Behind the suction mouth of a robot vacuum cleaner, dirt that the air hasn't caught yet would slip away under the belly. Something has to hold it back at the mouth without scratching the floor or stopping the robot.

Datum: the floor; z up, y forward, y = 0 at the front edge of the slot below. Sizes in mm.
- The mouth plate is screwed up against the flat belly at z = 10; its underside is at z = 7.
- A slot 1.4 long in y and 80.4 wide runs through the plate. Above it is a pocket, 80.4 wide, from y = 0 back to y = −3.6, open to the belly and 1.05 deep.
- The robot drives forward and backward over hard floors, carpet edges and sills.
- No screws or glue of its own.
- 50,000 a year.

The same section over the full width suggests an extruded profile, cut to 80 mm. TPE is soft enough to fold over a sill in either direction and come back.

The section is an upside-down L. Its flange is 3.4 mm wide and 1.2 mm thick. The pocket is only 1.05 mm deep, so screwing the plate to the belly squeezes the flange by 0.15 mm near the slot's ends. Between them the bar of plate behind the slot, 6.3 mm wide and 3 mm thick, gives way first: 0.03 N per mm of its length bows it by 0.15 mm, while the squeeze would take nearly 1 N per mm. There the flange holds by its shape, as it reaches 2.1 mm over the bar. So the strip needs no glue.

The blade hangs through the slot with about 0.1 mm of play on each face. It is 1.2 mm thick at its root and tapers to 0.8 mm at its tip, so it gives more easily than a blade of even thickness, though it still bends most where it leaves the plate. It ends 0.6 mm above the floor: close enough to hold back coarse grit, yet it doesn't drag on a smooth floor. Below the plate 6.4 mm of blade are free to bend.

The part in CadQuery (millimetres):

```python
"""Floor lip. A soft blade behind the mouth; its flange is clamped under the belly.
z counts from the floor; the front edge of the plate's slot lies at y = 15.5."""

import cadquery as cq

BELLY = 10
MOUTH_FLARE = 80
BLADE_Y, BLADE_LOW = 14.8, 0.6

LIP_THICK = 1.2
LIP_FLANGE = 3.4


def blade_section():
    front, rear, under = BLADE_Y + LIP_THICK / 2, BLADE_Y - LIP_THICK / 2, BELLY - LIP_THICK
    return [(front, BELLY), (front - LIP_FLANGE, BELLY), (front - LIP_FLANGE, under), (rear, under), (rear + 0.4, BLADE_LOW), (front, BLADE_LOW)]


result = cq.Workplane("YZ").polyline(blade_section()).close().extrude(MOUTH_FLARE / 2, both=True)
```
